For the small thrusters of an underwater robot we need a propeller that runs at 7000 rpm in sea water, in both directions, with 0.08 N m and peaks of 0.16 N m. It goes on the motor's turning bell, 23.9 mm across and 21 to 45 mm behind the duct's inlet, whose 4 mm shaft sticks out forward to 12 mm with an M4 thread for a 7 mm lock nut. The duct's bore is 49 mm, a fixed guard ends at 9 mm and a fixed 26 mm hub starts at 48 mm; with four thrusters on each robot, that makes 80 a year.

The motor's bell is half as wide as the duct, so the propeller is a sleeve over it with short blades. It is printed in PA12, sanded and painted.

The hub is 27 mm across with a 24 mm bore, which leaves a 1.5 mm wall round the bell. It is glued on: 0.16 N m at 12 mm radius is 13 N, spread over about 1800 mm². The bore has 0.1 mm of play on the bell, but a PA12 print strays by up to 0.3 mm, so some would not go on as printed. The bore is therefore printed at 23.5 mm and turned to 24 mm. The hole for the 4 mm shaft has only 0.2 mm of play, so it is drilled out to 4.2 mm after printing. The lock nut also clamps a 4 mm web against the bell's face, and sits in a 10.5 mm recess in the rounded front.

Three blades have a 48 mm pitch, or 5.6 m/s at 7000 rpm without slip. They are 15 to 18 mm long in chord and thin from 2.4 mm at the root to 1.4 mm at the tip. Each root's section starts at 10 mm radius, inside the hub. At 11.5 mm, the front 2 mm of the root would stand up to 1 mm off the hub's cone, a slit that weakens the blade and catches weed. The tips are trimmed to 47 mm, which leaves 1 mm to the duct. At the ends 2 mm remain to the guard and 3 mm to the rear hub.

The model, in CadQuery:

```python
"""Pod propeller."""

import math
import cadquery as cq

POD_D = 57
POD_BORE = 49
POD_BLADES = 3
POD_PITCH = 48


def turn(profile):
    """Revolves a half section of (diameter, height) points about Z."""
    return (
        cq.Workplane("XZ")
        .polyline([(d / 2, z) for d, z in profile])
        .close()
        .revolve(360, (0, 0, 0), (0, 1, 0))
    )


def foil(lead, trail, thick, on):
    """A symmetric foil section along the x of a plane, with a blunt trailing edge."""
    chord = trail - lead
    side = [(lead + chord * s, thick / 2 * t) for s, t in ((0.04, 0.48), (0.15, 0.85), (0.35, 1), (0.7, 0.7))]
    side.append((trail, max(0.6, thick / 12)))
    points = [*side[::-1], (lead, 0), *((x, -y) for x, y in side)]
    return cq.Workplane(on).spline(points).close().val()


def blade(stations, pitch, at):
    """A propeller blade along +x from (radius, chord, thickness) stations, twisted to an even pitch."""
    wires = []
    for radius, chord, thick in stations:
        angle = math.atan2(pitch, 2 * math.pi * radius)
        on = cq.Plane(origin=(radius, 0, at), xDir=(0, -math.cos(angle), math.sin(angle)), normal=(1, 0, 0))
        wires.append(foil(-chord / 2, chord / 2, thick, on))
    return cq.Workplane(obj=cq.Solid.makeLoft(wires))


propeller = turn([(0, 11), (14, 11), (22, 15), (27, 22), (27, 45), (0, 45)])

# The roots start inside the hub's cone
one_blade = blade([(10, 15, 2.4), (18, 18, 1.8), (POD_BORE / 2 - 0.5, 16, 1.4)], POD_PITCH, 22)
for k in range(POD_BLADES):
    propeller = propeller.union(one_blade.rotate((0, 0, 0), (0, 0, 1), k * 360 / POD_BLADES))

propeller = propeller.cut(turn([(POD_BORE - 2, 5), (POD_D, 5), (POD_D, 45), (POD_BORE - 2, 45)]))

# Finished sizes: the 24 bore is printed at 23.5 and turned, the 4.2 hole is drilled
propeller = propeller.cut(
    turn([(0, 10), (10.5, 10), (10.5, 17), (4.2, 17), (4.2, 21), (24, 21), (24, 46), (0, 46)])
)

result = propeller
```
